Inside a wheel hub motor, the wound stator has to be fixed to a standing axle. Design the piece between them; we need 1,000 a year.

Datum: the face of the axle's collar, positive toward the wheel's outer side. From there the axle is 16.97 mm across, with a circlip groove starting at 15. A 5 x 5 x 12 key with round ends stands 2 mm proud of it, its middle at 7.5.

The stator has a 60 mm bore and lies from -14 to 16. Its coils and insulation leave a 65 mm circle free at both ends. The motor's leads need the first 10 mm of the bore, from -14 to -4, on their way into the axle. A turning boss, 35 across, begins at 19.

Peak torque is 12 N m. The motor runs warm, and weight counts, as one person lifts the robot.

Bore and stator seat must run true to each other, because the motor's air gap depends on it. Both are turned in one chucking from free-cutting steel, which then expands like the stator.

The hub is 15 long and fills the space between collar and circlip. The seat, 60.07 across and straight-knurled, presses into the stator, and a 64 mm flange stops the stator at 16. The rim begins at -4, so the leads keep their 10 mm.

The key takes 12 / 0.0085 = 1.4 kN. On 7 mm of straight flank, 1.7 high inside the chamfer, that is about 120 MPa, which this steel bears.

Three curved windows remove 3 x 283 x 15 mm³, or 100 g. The spokes between them are at least 9.5 wide, and the keyway points at one of these.

CAD program (FreeCAD, mm):

```python
"""Stator carrier. The collar's face, the brief's datum, lies at z = 2 here; z runs toward the wheel's outer side."""

import math
import FreeCAD as App
import Part
from FreeCAD import Vector

STACK_TO = 18
STATOR_BORE = 60
RING_CHAMFER = 1
INNER_BEARING = (17, 35, 10, 22.8)
CARRIER_FROM, CARRIER_HUB_FROM, CARRIER_HUB_TO, CARRIER_FLANGE_D, CARRIER_FLANGE_T = -2, 2, 17, 64, 2
CARRIER_RECESS_D = 52
STATOR_PRESS = 0.07
CARRIER_WINDOWS, CARRIER_WINDOW_R, CARRIER_WINDOW_W, CARRIER_WINDOW_ARC = 3, 19.5, 10, 60
PARALLEL_KEY_B = 5
KEYWAY_TO = 10.8
LEAD_IN = 0.5


def section(*points):
    """A closed outline of (radius, z) points, ready to revolve about z."""
    corners = [Vector(r, 0, z) for r, z in points]
    return Part.Face(Part.makePolygon(corners + corners[:1]))


def polar(radius, angle):
    """The point at a radius and an angle in degrees, in the XY plane."""
    a = math.radians(angle)
    return Vector(radius * math.cos(a), radius * math.sin(a), 0)


def arc_slot(radius, width, angle):
    """A round-ended slot along an arc about the origin, centred on +x."""
    half, r = angle / 2, width / 2
    inner, outer = radius - r, radius + r
    edges = [
        Part.Arc(polar(outer, -half), polar(outer, 0), polar(outer, half)).toShape(),
        Part.Arc(polar(outer, half), polar(radius, half) + polar(r, half + 90), polar(inner, half)).toShape(),
        Part.Arc(polar(inner, half), polar(inner, 0), polar(inner, -half)).toShape(),
        Part.Arc(polar(inner, -half), polar(radius, -half) + polar(r, -half - 90), polar(outer, -half)).toShape(),
    ]
    return Part.Face(Part.Wire(edges))


rim, recess, bore, end = (STATOR_BORE + STATOR_PRESS) / 2, CARRIER_RECESS_D / 2, INNER_BEARING[0] / 2, STACK_TO + CARRIER_FLANGE_T
carrier = section((bore, CARRIER_HUB_FROM + LEAD_IN), (bore + LEAD_IN, CARRIER_HUB_FROM), (recess, CARRIER_HUB_FROM), (recess, CARRIER_FROM), (rim - RING_CHAMFER, CARRIER_FROM), (rim, CARRIER_FROM + RING_CHAMFER), (rim, STACK_TO),
                  (CARRIER_FLANGE_D / 2, STACK_TO), (CARRIER_FLANGE_D / 2, end), (recess, end), (recess, CARRIER_HUB_TO), (bore, CARRIER_HUB_TO)).revolve(Vector(0, 0, 0), Vector(0, 0, 1), 360)

height = end - CARRIER_FROM
keyway = Part.makeBox(KEYWAY_TO, PARALLEL_KEY_B, height, Vector(0, -PARALLEL_KEY_B / 2, CARRIER_FROM))
carrier = carrier.cut(keyway)

window = arc_slot(CARRIER_WINDOW_R, CARRIER_WINDOW_W, CARRIER_WINDOW_ARC).extrude(Vector(0, 0, height))
window.translate(Vector(0, 0, CARRIER_FROM))
for k in range(CARRIER_WINDOWS):
    carrier = carrier.cut(window.rotated(Vector(0, 0, 0), Vector(0, 0, 1), (k + 0.5) * 360 / CARRIER_WINDOWS))

result = carrier
Part.show(result)
```
